An X-ray stand turns on a floor bearing, and its cable bundle lies in a loose loop inside that bearing. The loop winds and unwinds as the stand turns. This part is the surface on which it glides.

- Floor: a steel plate with a 225 mm round opening, through which the bundle rises.
- Surround: a steel gear ring on that plate, concentric with the opening, bore 310 mm, 20 mm high.
- Bundle: about 40 mm thick, with plastic jackets. It crosses the opening's edge.
- Motion: 100° each way at up to 10°/s, for ten years, without lubricant.
- The jackets must not rub on the steel edge of the opening.
- 200 a year.

The jackets need a smooth, dry surface and cover for one steel edge. A flat ring of 2 mm PET does both. PET slides well against cable jackets and cuts cleanly on the laser, with no tool to pay for.

The outside is 309.5 mm, so the ring drops into the 310 mm bore with 0.25 mm all round and is centred by it. The hole is 221 mm. The tray therefore stands 2 mm over the edge of the 225 mm opening all round, and the bundle meets plastic there. The laser leaves the rim of the hole with square corners, which would chafe the moving jackets. Both are therefore rounded to 1 mm on a router, with a stock corner-rounding cutter, and together they make the 2 mm rim a half-round.

There are no screw holes, since a screw head would catch the moving loop. The flat underside can be bonded to the plate.

CAD program (build123d, mm):

```python
"""Loop tray."""

import math
from build123d import *

FLOOR_HOLE = 225
BASE_BORE = 310
LOOP_TRAY_T = 2
RIM_R = LOOP_TRAY_T / 2  # makes the rim of the hole a half-round
Z = Vector(0, 0, 1)


def rounding(before, corner, after, r):
    """Start, middle and end of the arc that rounds a corner."""
    a, b = (corner - before).normalized(), (after - corner).normalized()
    turn = math.acos(max(-1, min(1, a.dot(b))))
    leg = r * math.tan(turn / 2)
    return [corner - a * leg, corner + (b - a).normalized() * (r / math.cos(turn / 2) - r), corner + b * leg] if r > 0 else [corner]


def linked(spans):
    """Arcs, and the straight lines between them."""
    edges = []
    for span, following in zip(spans, spans[1:]):
        if len(span) == 3:
            edges.append(Edge.make_three_point_arc(*span))
        if (following[0] - span[-1]).length > 1e-6:
            edges.append(Edge.make_line(span[-1], following[0]))
    return Wire(edges)


def outline(corners, inset=0):
    """A face through corners (u, v, radius), drawn in all round by inset."""
    points, n = [Vector(*c[:2]) for c in corners], len(corners)
    sense = math.copysign(1, sum(points[k - 1].cross(points[k]).Z for k in range(n)))
    spans = []
    for k, c in enumerate(corners):
        a, b = (points[k] - points[k - 1]).normalized(), (points[(k + 1) % n] - points[k]).normalized()
        p = points[k] + Z.cross(a + b) * (sense * inset / (1 + a.dot(b)))
        r = c[2] - inset * sense * math.copysign(1, a.cross(b).Z) if len(c) > 2 and c[2] else 0
        spans.append(rounding(p - a, p, p + b, r))
    return Face(linked(spans + spans[:1]))


def spin(profile):
    """Revolves corners (radius, z) about z."""
    revolve(Plane.XZ * outline(profile), Axis.Z)


def ring(inner, outer, z0, z1):
    return [(inner / 2, z0), (outer / 2, z0), (outer / 2, z1), (inner / 2, z1)]


with BuildPart() as tray:  # the cables' loop glides on it
    low, *outside, high = ring(FLOOR_HOLE - 4, BASE_BORE - 0.5, 0, LOOP_TRAY_T)
    spin([(*low, RIM_R), *outside, (*high, RIM_R)])

result = tray.part
```
